Each aileron of a small unmanned aeroplane is moved by a servo through a straight link in the open air under the wing, and this part is the link's middle. The two ball centres are 125 mm apart. A plastic ball link sits on each. They can be had with M2, M2.5 or M3 threads, and the thread runs from 17 mm to 7.5 mm from the ball's centre. A lock nut on the rod, 2 mm high in M2.5, is tightened against the end of each link. The servo's arm is 15 mm long and stalls at 1 N m, so the link must take 67 N in push and in pull. The length must be adjustable when the aileron is set. It gets rain and dew and cannot be painted where it is threaded. Two a set makes 120 a year.

Push decides the diameter. As a pinned strut 125 mm long, 2 mm stainless wire buckles at π² × 193,000 × 0.785 / 125² = 96 N, only 1.4 times the load and with nothing left for a slight bend. Wire of 2.5 mm holds 234 N, 3.5 times the load. A 3 mm rod would only add weight.

The rod is cut to 107 mm, so each end stops 9 mm from its ball's centre. That puts 8 mm of thread into the link and leaves 1.5 mm before the bottom of the hole for adjustment. Both ends are threaded M2.5 directly on the wire, so there is no joint or fitting to fail. Each thread is 13 mm long: 8 mm for the link, 2 mm for its lock nut and 3 mm to spare for adjustment. Stainless 304 needs no coating, which would only be scraped off the threads when the length is set.

The part in build123d (millimetres):

```python
"""Aileron rod."""

from functools import cache
from math import atan, atan2, cos, degrees, radians, sin, tan
from build123d import *

LEFT, RIGHT = -1, 1
SIDES = (LEFT, RIGHT)
GLUE = 0.1
FIREWALL_T = 9
NOSE_Y, TAIL_Y = 605, -757
HALF_WIDTH = 80
PLAN = ((NOSE_Y, 54.5), (330, HALF_WIDTH, 600), (-50, HALF_WIDTH, 300), (TAIL_Y, 8))
NOSE_LIP = 5.5
DIHEDRAL = 1
WING_X, WING_Z = HALF_WIDTH + 0.7, 2
SKIN = 0.8
AILERON_CHORD = 42
FLAP_GAP = 0.5
FLAP_NOSE = 3
AILERON_HORN_X, AILERON_SERVO_Y = 558, 165
TAIL_T = 8
TAIL_FLAP = 40
TAIL_EDGE_T = 2.4
TAILPLANE_Z = -48
ELEVATOR_Y = TAIL_Y - FLAP_GAP
ELEVATOR_HORN_X = -28
RUDDER_FOOT = (-767, -31)
RUDDER_SWEEP = 16
RUDDER_HORN_AT = 24
RUDDER_SERVO_AT, ELEVATOR_SERVO_AT = (-593, -23), (-570, -58)
ARM_R, ARM_Z, ARM_T = 15, 12.5, 3
BALL_H = 7
ROD_D = 2.5
ROD_START = 9
BALL_Z = ARM_Z + ARM_T + BALL_H / 2
HORN_T = 3
HORN_H = 18
HORN_EYE_Y = -2
HORN_BALL_X = (HORN_T + BALL_H) / 2
SHORT_LINK = 50  # throttle and hatch bolt
CRANK_Z = -49
STANDOFF_L = 45
FIREWALL_Y = NOSE_Y - NOSE_LIP - FIREWALL_T
ENGINE_Y = FIREWALL_Y + FIREWALL_T + STANDOFF_L
THROTTLE_Y, THROTTLE_X = -23, 17
THROTTLE_BALL = (THROTTLE_X + ARM_T + BALL_H / 2, ENGINE_Y + THROTTLE_Y, CRANK_Z + ARM_R)
THROTTLE_DROP = 5  # the servo's ball passes under the ignition module
THROTTLE_SHELF_Z = THROTTLE_BALL[2] - THROTTLE_DROP - BALL_Z
LATCH_SHELF_Z, LATCH_SERVO_Y, LATCH_SWING = -86, 188, 24
BOLT_EYE_Y = LATCH_SERVO_Y - ARM_R * sin(radians(LATCH_SWING)) - SHORT_LINK


def run(corners, inset=0.0, longer=0.0):
    """The stretches (start, point on the arc or None, end) of a line through rounded corners, moved to its left by inset."""
    points = [Vector(c[0], c[1]) for c in corners]
    ways = [(b - a).normalized() for a, b in zip(points, points[1:])]
    lefts = [Vector(-way.Y, way.X) for way in ways]
    here, stretches = points[0] - ways[0] * longer + lefts[0] * inset, []
    for k in range(1, len(points) - 1):
        turn, radius = atan2(ways[k - 1].cross(ways[k]).Z, ways[k - 1].dot(ways[k])), corners[k][2]
        reach, hand = radius * abs(tan(turn / 2)), 1 if turn > 0 else -1
        start = points[k] - ways[k - 1] * reach + lefts[k - 1] * inset
        end = points[k] + ways[k] * reach + lefts[k] * inset
        centre = start + lefts[k - 1] * (hand * radius - inset)
        middle = centre + (points[k] - centre).normalized() * (radius - hand * inset)
        stretches += [(here, None, start), (start, middle, end)]
        here = end
    return stretches + [(here, None, points[-1] + ways[-1] * longer + lefts[-1] * inset)]


def edges_of(stretches):
    return [Edge.make_three_point_arc(a, middle, b) if middle else Edge.make_line(a, b) for a, middle, b in stretches]


@cache
def station(corners, y, inset=0.0):
    """Where a run passes y, and how steeply it rises with y there, in degrees."""
    for edge in edges_of(run(corners, inset, 5)):
        low, high = sorted(((edge @ 0).X, (edge @ 1).X))
        if low <= y <= high:
            point = Vector(edge.intersect(Plane.YZ.offset(y))[0])
            way = edge.tangent_at(point)
            return point.Y, degrees(atan(way.Y / way.X))


def on_side(side, y, z, inset=0.0):
    """A place on a fuselage side: x forward along it, z outward."""
    half, yaw = station(PLAN, y)
    yaw = radians(yaw)
    return Plane((side * half, y, z), (side * sin(yaw), cos(yaw), 0), (side * cos(yaw), -sin(yaw), 0)).offset(-inset).location


def facing(point, way, x_way=None):
    """A place at the point whose z points that way."""
    return Plane(origin=point, x_dir=x_way, z_dir=way).location


WING = {side: Location((side * WING_X, 0, WING_Z), (0, -side * DIHEDRAL, 0)) for side in SIDES}
ELEVATOR = Pos(0, ELEVATOR_Y, TAILPLANE_Z)
RUDDER = Pos(0, *RUDDER_FOOT) * Rot(RUDDER_SWEEP, 0, 0) * Rot(0, -90, 0)


def on_wing(side, x, y, z):
    return WING[side] * Pos(side * x, y, z)


TAIL_BEVEL = atan((TAIL_T - TAIL_EDGE_T) / 2 / (TAIL_FLAP - FLAP_NOSE))
TAIL_FACE = Location((0, 0, -TAIL_T / 2 - FLAP_NOSE * tan(TAIL_BEVEL)), (180 - degrees(TAIL_BEVEL), 0, 0)) * Rot(0, 0, 180)
HORNS = [*(on_wing(side, AILERON_HORN_X, AILERON_CHORD, 0) * Rot(0, 180, 0) for side in SIDES),
         ELEVATOR * Pos(ELEVATOR_HORN_X, 0, 0) * TAIL_FACE, RUDDER * Pos(RUDDER_HORN_AT, 0, 0) * TAIL_FACE]
HORN_HANDS = (1, -1, 1, -1)  # the side of each horn that its ball sits on
AILERON_SERVO_X = AILERON_HORN_X + HORN_BALL_X + ARM_R
SERVOS = [*(WING[side] * facing((side * AILERON_SERVO_X, AILERON_SERVO_Y, SKIN + GLUE), (0, 0, -1), (side, 0, 0)) for side in SIDES),
          on_side(LEFT, *ELEVATOR_SERVO_AT), on_side(RIGHT, *RUDDER_SERVO_AT),
          Location((THROTTLE_BALL[0] - ARM_R, THROTTLE_BALL[1] - SHORT_LINK, THROTTLE_SHELF_Z), (0, 0, 180)),
          Location((-ARM_R * cos(radians(LATCH_SWING)), LATCH_SERVO_Y, LATCH_SHELF_Z), (0, 0, 180))]
ARMS = [servo * Location((0, 0, ARM_Z), (0, 0, turn)) for servo, turn in zip(SERVOS, (180, 180, 90, 90, 180, 180 - LATCH_SWING))]
ARM_BALLS = [arm * Pos(ARM_R, 0, BALL_Z - ARM_Z) for arm in ARMS]
FAR_BALLS = [*(horn * facing((hand * HORN_BALL_X, HORN_EYE_Y, HORN_H), (hand, 0, 0)) for horn, hand in zip(HORNS, HORN_HANDS)),
             facing(THROTTLE_BALL, (1, 0, 0)), Pos(0, BOLT_EYE_Y, LATCH_SHELF_Z + BALL_Z)]
ROD_L = [round((b.position - a.position).length - 2 * ROD_START) for a, b in zip(ARM_BALLS, FAR_BALLS)]
length = ROD_L[0]

with BuildPart() as part:
    Cylinder(ROD_D / 2, length)

result = part.part
```
